- One million a year, for a clip that hangs devices on a 19-inch rack rail. The clip carries two of these, and each takes a device's ear and a hand nut.
- Datum: front face of the clip's plate, which is hardened stainless 0.35 mm thick with a 10 mm wide flat.
- Plate hole: twelve serrations, 5.0 mm across the teeth and 6.4 mm across the gaps. Tools from behind have 7.4 mm of room.
- Rail: 1.5 to 2 mm thick, 9.5 mm square hole. Its back must stand 1.4 mm ahead of the datum.
- Ear: 1.5 to 3 mm thick, slot 7 mm high. Nut: M6 x 1, needing 9 mm of thread on the thickest stack.
- Load: 981 N downward at the ear's mid-thickness; 2 N m from a spanner.
- The next unit begins 6.35 mm from the axis.
- Indoors, and part of the device's earth path.

Weight, clamp force and torque each get their own feature on one headed piece of C10C steel, zinc plated.

- **Clamp:** a boss 11.6 mm across and 1.4 mm high spans the 9.5 mm hole, so the nut squeezes ear and rail against it and not against the thin plate.
- **Weight:** an 8 mm collar enters the square with 0.75 mm of play each side. At 1.5 mm high it never stands above the rail. The 5.3 mm neck beyond it sees 981 × 2 / 14.6 = 134 MPa in bending.
- **Torque:** the tail is riveted, which swells it into the serrations and forms a 7 mm head behind the plate.

The shank runs 14 mm past the collar. On a 2 mm rail and 3 mm ear, 10.5 mm still projects, 9.8 mm of it before the tip's chamfer. The thread is rolled on a blank of 5.3 mm and ends one pitch before the collar, so that the collar clears the rolling dies.

CAD program (FreeCAD, mm):

```python
"""Stud. Origin: the face that seats on the plate; the thread points to +z."""

import math

import FreeCAD as App
import Part
from FreeCAD import Vector

RAIL_MIN = 1.5
THREAD, PITCH, PITCH_D = 6, 1, 5.3  # ISO 965 M6-6g, which leaves room for the zinc
BOSS_D, BOSS_FOOT_D, BOSS_H = 11.6, 11.8, 1.4  # a flange of the stud, as an emboss can't lie so near the plate's bends
COLLAR_D, COLLAR_H, EDGE_R = 8, RAIL_MIN, 0.2
SHANK_L, RUN_OUT, TIP_CHAMFER, DIMPLE_D, DIMPLE_H = 14, 0.2, 0.7, 3.4, 0.6
TEETH, STAR_DS, STAR_R = 12, (7.5, 4.6), 0.3  # riveting swells the round tail into a serrated hole, which keeps the stud from turning
HEAD_D, HEAD_H = 7, 0.8  # riveted behind the plate by a flat punch, which has 7.4 of room there
COLLAR_TOP = BOSS_H + COLLAR_H
THREAD_START, TIP = COLLAR_TOP + PITCH, COLLAR_TOP + SHANK_L  # the rolled thread ends one pitch before the collar
STAR = [Vector(STAR_DS[n % 2] / 2 * math.cos(n * math.pi / TEETH), STAR_DS[n % 2] / 2 * math.sin(n * math.pi / TEETH), 0)
        for n in range(2 * TEETH)]
T = 0.35


def boss_line():
    """The stud's side in (r, z), from the plate over boss and collar to the start of the thread."""
    return [(BOSS_FOOT_D / 2, 0), (BOSS_D / 2, BOSS_H), (COLLAR_D / 2, BOSS_H), (COLLAR_D / 2, COLLAR_TOP),
            (PITCH_D / 2, COLLAR_TOP), (PITCH_D / 2, THREAD_START)]


profile = boss_line() + [(THREAD / 2, THREAD_START + RUN_OUT), (THREAD / 2, TIP - TIP_CHAMFER),
                         (THREAD / 2 - TIP_CHAMFER, TIP), (DIMPLE_D / 2, TIP), (0, TIP - DIMPLE_H), (0, 0)]
points = [Vector(r, 0, z) for r, z in profile]
stud = Part.Face(Part.makePolygon(points + points[:1])).revolve(Vector(0, 0, 0), Vector(0, 0, 1), 360)
stud = stud.makeFillet(EDGE_R, [e for e in stud.Edges
                                if BOSS_H - 0.1 < e.Vertexes[0].Z < COLLAR_TOP + 0.1 and isinstance(e.Curve, Part.Circle)])

tail = Part.Face(Part.makePolygon(STAR + STAR[:1])).extrude(Vector(0, 0, -T))
tail = tail.makeFillet(STAR_R, [e for e in tail.Edges if e.BoundBox.ZLength > T / 2])

head = Part.makeCylinder(HEAD_D / 2, HEAD_H, Vector(0, 0, -T - HEAD_H))
head = head.makeFillet(HEAD_H / 2, [e for e in head.Edges if e.BoundBox.ZMax < -T - HEAD_H / 2])

result = stud.multiFuse([tail, head]).removeSplitter()
Part.show(result)
```
